This piece closes the bottom of a robot pipette and must come off for service with hand tools. Datum: ejector sleeve's axis; z 0 is the cover's lower edge at the front; y points back; mm.

- Cover: 42 wide at y −34, widening 1.3° a side to y 23.7. Its lower edge falls at the same slope, to z −1.3 at the back. A 1 mm tongue, set 1.2 in from its outside, hangs to z −3.2 at the front, sloping to −6.1 at its back end, y 21.8. Inside its front is a ledge 14 wide, top at z 1.7, free edge at y −29.8.
- Frame: end face with M3 threads at (±10, 18), where it is at z −1.8. It slopes like the cover's lower edge.
- Sleeve: up to 11.4 across where it passes through. Its 16.5 mm yoke rests at z 19.4 and must be stopped after 16 mm down.
- Spring round the sleeve: 14.5 outside, 12.7 inside, lower end at z −7.6, pushing down with up to 9.5 N.

Someone may pull the front edge down with 20 N. Ethanol drips must drain. We need 3,000 a year.

Two screws at the back would leave the spring pushing 18 mm in front of them, so the front hangs on a hook. A 20 N pull at the edge and the spring together put about 25 N on it. The hook is 10 wide and 1.5 thick at the top, and its barb catches the ledge by 0.8 mm.

The cap is moulded in PC-ABS. A window in the floor under the barb lets the mould form the undercut without a slide. It also drains the cap and admits a blade to free the hook.

The floor is 2 mm thick with a 12.4 mm hole for the sleeve. A collar around it, 15.1 mm inside, centres the spring, and its top at z 3.4 stops the yoke. The lip thins to 1.2 mm to take the cover's tongue. The screws sit in wells inside 10.2 mm bosses, so no head stands below the floor.

The part in build123d (millimetres):

```python
"""Bottom cap.

Here z 0 is the cap's underside, 9.6 mm below the cover's lower edge at the front.
CAP_Z, CATCH_Z and SLEEVE_Z are heights from the end of the pipette's nozzle, YOKE_Z from the sleeve's lower end."""

from math import radians, tan
from build123d import *

WIDTH = 42
EDGE_R = 3
FRONT, BACK = -34, 24  # the back is the mount face
DRAFT = 1.3  # cover and chassis open toward the back
SLOPE = tan(radians(DRAFT))
WALL = 2.2
PLAY = 0.2
RIM_BACK = BACK - 0.3  # cover and cap stay clear of the robot's mount
CATCH_OUT = 2
CATCH_Z = 93.8
CAP_Z = 82.5
CAP_H = 9
CAP_PROUD, CAP_DRAFT, CAP_EDGE_R = 0.2, 2, 1
CAP_WALL, CAP_LIP, CAP_LEDGE = 2, 1.2, 3
CAP_BORE, CAP_BOSS, CAP_SEAT, COLLAR_T = 12.4, 10.2, 2.5, 1.4
HOOK_W, HOOK_T, HOOK_BARB, HOOK_HEAD, HOOK_DRAFT = 10, 1.5, 1, 2.6, 3  # it catches 0.8 deep
HOOK_Y, HOOK_Z = FRONT + WALL + CATCH_OUT + PLAY, CATCH_Z + PLAY - CAP_Z
EJECT = 14
OVERRUN = 1.5
SLEEVE_TRAVEL = EJECT + OVERRUN + 0.5
SLEEVE_Z = 16
YOKE_Z = 95.5
SPRING_D = 14.5
M3_CLEAR = 3.4
M3_WELL = 7.4
END_SCREW_Y = 18  # cap and cover screws, on washers and tightened to 0.25 N m
END_SCREWS = [(x, END_SCREW_Y) for x in (-10, 10)]
UP = (Align.CENTER, Align.CENTER, Align.MIN)


def spread(y):
    """How far a drafted face has opened between the front and y."""
    return (y - FRONT) * SLOPE


def flare(d, length, draft):
    """The radius of a drafted round of diameter d, a length further on."""
    return d / 2 + length * tan(radians(draft))


def turned(points, rounds=()):
    """An outline of (radius, z) revolved about z; rounds are (index of a corner, radius)."""
    with BuildPart() as piece:
        with BuildSketch(Plane.XZ) as outline:
            with BuildLine():
                Polyline(*points, close=True)
            make_face()
            for corner, radius in rounds:
                fillet(outline.vertices().sort_by_distance((*points[corner], 0))[0], radius)
        revolve(axis=Axis.Z)
    return piece.part


CAP_RIM = Plane((0, FRONT, CAP_H), x_dir=(1, 0, 0), z_dir=(0, SLOPE, 1))
CAP_SCREW_Z = CAP_H - spread(END_SCREW_Y) - CAP_SEAT


def cap_outline(inset):
    front, back = FRONT - CAP_PROUD + inset, RIM_BACK - inset
    near, far = (WIDTH / 2 + CAP_PROUD - inset + spread(y) for y in (front, back))
    with BuildSketch() as outline:
        Polygon((-near, front), (near, front), (far, back), (-far, back), align=None)
        fillet(outline.vertices().group_by(Axis.Y)[0], EDGE_R + CAP_PROUD - inset)
        fillet(outline.vertices().group_by(Axis.Y)[-1], max(CAP_WALL - inset, 0.5))
    return outline.sketch


def cap_room():
    """The cap's hollow, with a rebate for the cover's tongue."""
    with BuildPart() as room:
        for inset, floor in ((CAP_WALL, CAP_WALL), (CAP_LIP, CAP_LEDGE)):
            with BuildSketch(Plane.XY.offset(CAP_H)):
                add(cap_outline(inset))
            extrude(amount=floor - CAP_H, taper=1)
        fillet(room.edges().group_by(Axis.Z)[0], 0.4)
    return room.part


def cap_screw_holes():
    with BuildPart() as holes:
        with Locations(*END_SCREWS):
            Cone(flare(M3_WELL, CAP_SCREW_Z, 1), M3_WELL / 2, CAP_SCREW_Z, align=UP)
            Cylinder(M3_CLEAR / 2, CAP_H, align=UP)
        split(bisect_by=CAP_RIM, keep=Keep.BOTTOM)
    return holes.part


def hook_window():
    """Under the hook's barb: it drains the cap, and a blade goes through it to free the hook."""
    with BuildPart() as window:
        with BuildSketch(Plane.XY.offset(HOOK_Z)):
            with Locations((0, HOOK_Y)):
                Rectangle(HOOK_W + 2 * PLAY, HOOK_BARB + PLAY, align=(Align.CENTER, Align.MAX))
        extrude(amount=-HOOK_Z, taper=-HOOK_DRAFT)
    return window.part


collar, collar_top = SPRING_D / 2 + 0.3, SLEEVE_Z + YOKE_Z - SLEEVE_TRAVEL - CAP_Z
with BuildPart() as cap:
    with BuildSketch(Plane.XY.offset(CAP_H)):
        add(cap_outline(0))
    extrude(amount=-CAP_H, taper=CAP_DRAFT)
    fillet(cap.edges().group_by(Axis.Z)[0], CAP_EDGE_R)
    add(cap_room(), mode=Mode.SUBTRACT)
    # screw bosses
    with Locations(*[(x, y, CAP_WALL) for x, y in END_SCREWS]):
        Cone(CAP_BOSS / 2, flare(CAP_BOSS, -CAP_H, 1), CAP_H, align=UP)
    split(bisect_by=CAP_RIM, keep=Keep.BOTTOM)
    # collar that centres the spring, stops the sleeve and keeps drips from the bore
    add(turned([(collar, CAP_WALL), (collar + COLLAR_T, CAP_WALL), (collar + COLLAR_T - 0.2, collar_top), (collar + 0.15, collar_top)]))
    # hook that hangs the cap's front on the cover
    with BuildSketch(Plane.XY.offset(HOOK_Z)):
        with Locations((0, HOOK_Y)):
            Rectangle(HOOK_W, HOOK_T, align=(Align.CENTER, Align.MIN))
    extrude(amount=CAP_WALL - HOOK_Z, taper=-HOOK_DRAFT)
    with BuildSketch(Plane.YZ):
        with Locations((HOOK_Y, HOOK_Z)):
            Polygon((-HOOK_BARB, 0), (HOOK_T, 0), (HOOK_T - 0.1, HOOK_HEAD), (0.2, HOOK_HEAD), (-HOOK_BARB, 0.4), align=None)
    extrude(amount=HOOK_W / 2, both=True)
    add(hook_window(), mode=Mode.SUBTRACT)
    Hole(CAP_BORE / 2)
    add(cap_screw_holes(), mode=Mode.SUBTRACT)

result = cap.part
```
